A wheel motor needs its inner end closed. This part holds the rotor's 10 × 22 × 6 mm bearing, serves as the friction face of a 2 N·m brake, and lines up the motor housing with the tube it is bolted to; both have 88 mm bores. From the housing's inner shoulder, the joint with the tube lies 2 mm and the brake's face 6 mm to one side, and the rotor's hub begins 7 mm to the other. The housing has three M3 threads on a 79 mm circle; the brake has three M4 screws on 66 mm, and its lining is 57 mm across. Four leads, up to 3 mm thick, pass 35 mm from the axis, spread 8 mm to either side. Seen from the rotor and counted anticlockwise from the middle of the leads, the first M3 thread stands at 30° and the first M4 screw at 60°. A sensor board with a 52 mm bore surrounds the bearing. The shaft turns at 4,200 rpm. Production needs 400 a year.

The brake rubs directly on this part, so it is steel: C45, where aluminium would score. It is turned from a slug, so the rim and the bearing seat can be made true to each other.

The disc is 6 mm thick, as the shoulder and the brake require. Its rim is 87.95 mm and reaches into both 88 mm bores, which lines up housing and tube. A boss of 32 mm diameter rises 6 mm, the bearing's width, and stops 1 mm short of the rotor. It stands well inside the sensor board. The hole behind the bearing is 19 mm, so a narrow shoulder backs the outer ring and leaves the inner one free.

The M3 screws are countersunk, and lie outside the lining. The brake's M4 threads are cut in the disc itself. Two 12 mm holes side by side pass the leads, two in each. Sharp edges could chafe the leads, so both mouths of each hole are broken by 0.3 mm, which still leaves 0.4 mm of the 1 mm web between them at the faces.

The model, in CadQuery:

```python
"""End shield. Carries the rotor's inner bearing, is the brake's friction face, and centres the housing on the rocker, the tube it is bolted to.

The housing's inner shoulder lies at z = 43 and the brake's face at z = 37; the rotor is toward +z.
"""

import math
import cadquery as cq

SIDES = (-1, 1)
CLEARANCE = {3: 3.4, 4: 4.5, 5: 5.5, 6: 6.6, 8: 9}


def polar(radius, angle, centre=(0, 0)):
    return (centre[0] + radius * math.cos(math.radians(angle)), centre[1] + radius * math.sin(math.radians(angle)))


def circle_of(diameter, count, first=0):
    return [polar(diameter / 2, first + k * 360 / count) for k in range(count)]


ROCKER_BORE = 88
LEAD_ANGLE = -40
BRAKE_SCREWS = circle_of(66, 3, LEAD_ANGLE + 60)
SHIELD_Z, SHIELD_SCREWS = (37, 43), circle_of(79, 3, LEAD_ANGLE + 30)
MOTOR_BEARING = (10, 22, 6)

LEAD_WAY, LEAD_WAY_D, LEAD_WAY_BREAK = (6.5, 35), 12, 0.3  # both mouths are broken, so that they don't chafe the leads
LEAD_WAYS = [polar(s * LEAD_WAY[0], LEAD_ANGLE + 90, polar(LEAD_WAY[1], LEAD_ANGLE)) for s in SIDES]

(low, high), seat, outer = SHIELD_Z, MOTOR_BEARING[1], ROCKER_BORE - 0.05
boss = high + MOTOR_BEARING[2]

# The half section, with its chamfers
shield = (
    cq.Workplane("XZ")
    .polyline([
        ((seat - 3) / 2, low),
        (outer / 2 - 0.5, low), (outer / 2, low + 0.5),
        (outer / 2, high - 0.5), (outer / 2 - 0.5, high),
        ((seat + 10) / 2, high),
        ((seat + 10) / 2, boss - 0.5), ((seat + 10) / 2 - 0.5, boss),
        (seat / 2 + 0.4, boss), (seat / 2, boss - 0.4),
        (seat / 2, high),
        ((seat - 3) / 2, high),
    ])
    .close()
    .revolve(360, (0, 0, 0), (0, 1, 0))
)

# Lead ways
shield = shield.cut(
    cq.Workplane("XY", origin=(0, 0, low)).pushPoints(LEAD_WAYS).circle(LEAD_WAY_D / 2).extrude(high - low)
)
shield = (
    shield.edges("%CIRCLE")
    .filter(lambda e: abs(e.radius() - LEAD_WAY_D / 2) < 1e-3)
    .chamfer(LEAD_WAY_BREAK)
)

# Brake screws, M4. Threads are plain, at their major diameter.
shield = shield.cut(
    cq.Workplane("XY", origin=(0, 0, low)).pushPoints(BRAKE_SCREWS).circle(4 / 2).extrude(high - low)
)

# Shield screws, M3, countersunk in the brake's face, which is seen from below: y is reversed
brake_face = cq.Plane(origin=(0, 0, low), xDir=(1, 0, 0), normal=(0, 0, -1))
shield = (
    shield.copyWorkplane(cq.Workplane(brake_face))
    .pushPoints([(x, -y) for x, y in SHIELD_SCREWS])
    .cskHole(CLEARANCE[3], round(2.24 * 3, 1), 90)  # ISO 10642
)

result = shield
```
